The right eyepiece of a stereo microscope slides into this tube, which stands on the prism housing's cover. Heights are from the cover's top face.

- Cover: brass sheet 2.66 mm thick with a 20 mm hole; it extends 18.2 mm around the hole's centre. A 2 mm dowel hole, 13 mm from that centre, lies under the tube and must stay open from below. The joint is permanent.
- A ring with an M33 x 0.5 thread in its 5.5 mm skirt screws on the top. Its 2.5 mm lip rests on the tube's end, and the ring's top must come at 66.4 mm.
- Eyepiece barrel: 29.95 mm in diameter, reaching 23.5 mm below the tube's end. It must be centred within 0.05 mm, must not rattle or drop out, and should pull out by hand with about 5 N.
- Light needs 16 mm clear at the bottom. Avoid reflections.
- Side load at the eyepiece: 10 N. Dry rooms.
- 400 a year.

The barrel needs a close bore to centre it and something springy to hold it. Both are cut into one brass tube, turned from bar and sawn, so there is no separate spring.

The tube is 33 mm outside and 63.9 mm high. Its top 18 mm is bored 30 mm H7. Below that the bore narrows to 29.7 mm on one side only, where two tongues press on the barrel. Two cross slits, 5.3 and 24 mm below the end, and one upright slit between them free the tongues. All are 0.4 mm wide. The tongues are thinned to 0.75 mm from inside so that they give about 0.1 mm; the pull of 5 N is an estimate to be tested. A 1.5 mm taper leads the barrel in.

At the bottom a 19.96 mm spigot centres the tube in the cover, and a 35 mm flange gives area for soft solder. Soldering comes before the black paint; a 2 mm graphite rod keeps solder out of the cover's dowel hole. The 17 mm hole in the floor passes the light.

The part in CadQuery (millimetres):

```python
"""Right tube."""

import math
import cadquery as cq

FOOT_T = 7.94
LEDGE_H = 5
STAGE_T = 3.5
STAGE_TOP = FOOT_T + LEDGE_H + STAGE_T
LEAN = 6
UPRIGHT_TOP = 189
PLATE_T = 2.66
FOLD_Y = 12
PIVOT_T = 3.8
WING_AT = (UPRIGHT_TOP - STAGE_TOP) * math.cos(math.radians(LEAN)) + FOLD_Y * math.sin(math.radians(LEAN))
COVER_T = PLATE_T
COVER_AT = WING_AT - PIVOT_T
TUBE_D, TUBE_BORE, TUBE_FLANGE, TUBE_FLANGE_T = 33, 30, 35, 1.2  # bore: for eyepiece barrels of the standard 30.0 mm
TUBE_SEAT, SOLDER_GAP, TUBE_FLOOR, TUBE_LIGHT = 20, 0.04, 3, 17
RIGHT_MOUTH_AT = 235.5
SLIT_W, SLIT_DROP, SLIT_CHORD, SLIT_SAW, SLIT_START, SLIT_END = 0.4, 24, 26, 10, 7.5, 21.5
GRIP_BORE, GRIP_DROP, GRIP_LEAD, GRIP_RELIEF, GRIP_RELIEF_X = 29.7, 18, 1.5, 30.4, 0.4
TONGUE_DROP, TONGUE_T, SCALLOP_D, SCALLOP_ANGLE = 5.3, 0.75, 20, 38  # each tongue gives 0.1 and presses with 9 N
SLIT_SAW_X = (TUBE_BORE + SLIT_SAW) / 2 - 0.8
RING_H = 8
RING_LIP = 2.5
FINE = 0.5  # pitch of the optical threads
RELIEF_W = 0.9  # the groove in which the outside thread runs out at its shoulder
FILLET, CHAMFER = 0.8, 0.3

top = RIGHT_MOUTH_AT - RING_LIP - COVER_AT
shoulder = top - RING_H + RING_LIP
seat_r = (TUBE_SEAT - SOLDER_GAP) / 2
tube_r = TUBE_D / 2
bore_r = TUBE_BORE / 2
relief_r = tube_r - 0.7 * FINE
fillet_mid = FILLET * (1 - math.sqrt(0.5))

tube = (
    cq.Workplane("XZ")
    # its spigot centres it in the cover, to which it is soft-soldered before painting
    .moveTo(TUBE_LIGHT / 2, -COVER_T)
    .lineTo(seat_r - CHAMFER, -COVER_T)
    .lineTo(seat_r, -COVER_T + CHAMFER)
    .lineTo(seat_r, 0)
    # flange
    .lineTo(TUBE_FLANGE / 2, 0)
    .lineTo(TUBE_FLANGE / 2, TUBE_FLANGE_T)
    .lineTo(tube_r + FILLET, TUBE_FLANGE_T)
    .threePointArc((tube_r + fillet_mid, TUBE_FLANGE_T + fillet_mid), (tube_r, TUBE_FLANGE_T + FILLET))
    # thread relief and mouth
    .lineTo(tube_r, shoulder)
    .lineTo(relief_r, shoulder)
    .lineTo(relief_r, shoulder + RELIEF_W)
    .lineTo(tube_r, shoulder + RELIEF_W)
    .lineTo(tube_r, top - CHAMFER)
    .lineTo(tube_r - CHAMFER, top)
    .lineTo(bore_r + CHAMFER, top)
    .lineTo(bore_r, top - CHAMFER)
    # bore, lead-in, grip and its relief
    .lineTo(bore_r, top - GRIP_DROP)
    .lineTo(GRIP_BORE / 2, top - GRIP_DROP - GRIP_LEAD)
    .lineTo(GRIP_BORE / 2, top - SLIT_DROP)
    .lineTo(GRIP_RELIEF / 2, top - SLIT_DROP)
    .lineTo(GRIP_RELIEF / 2, TUBE_FLOOR)
    .lineTo(TUBE_LIGHT / 2, TUBE_FLOOR)
    .close()
    .revolve(360, (0, 0, 0), (0, 1, 0))
)

# leaves the tight bore on the tongues alone
tube = tube.cut(
    cq.Workplane("XY", origin=(GRIP_RELIEF_X, 0, top - SLIT_DROP))
    .circle(GRIP_RELIEF / 2)
    .extrude(SLIT_DROP - GRIP_DROP)
)

# thin the tongues into springs
scallop_at = TONGUE_T + (SCALLOP_D - TUBE_D) / 2
for angle in (SCALLOP_ANGLE, -SCALLOP_ANGLE):
    a = math.radians(angle)
    tube = tube.cut(
        cq.Workplane("XY", origin=(scallop_at * math.cos(a), scallop_at * math.sin(a), top - SLIT_DROP))
        .circle(SCALLOP_D / 2)
        .extrude(SLIT_DROP - TONGUE_DROP)
    )

slit_x = -math.sqrt(TUBE_D**2 - SLIT_CHORD**2) / 2
for drop in (SLIT_DROP, TONGUE_DROP):  # the upper one, under the ring's edge
    tube = tube.cut(
        cq.Workplane("XY", origin=(slit_x - TUBE_D / 2, 0, top - drop)).box(TUBE_D, TUBE_D, SLIT_W)
    )

tube = tube.cut(
    cq.Workplane("XZ")
    .center(-SLIT_SAW_X, top - (SLIT_START + SLIT_END) / 2)
    .slot2D(SLIT_END - SLIT_START + SLIT_SAW, SLIT_SAW, 90)
    .extrude(SLIT_W / 2, both=True)
)

result = tube
```
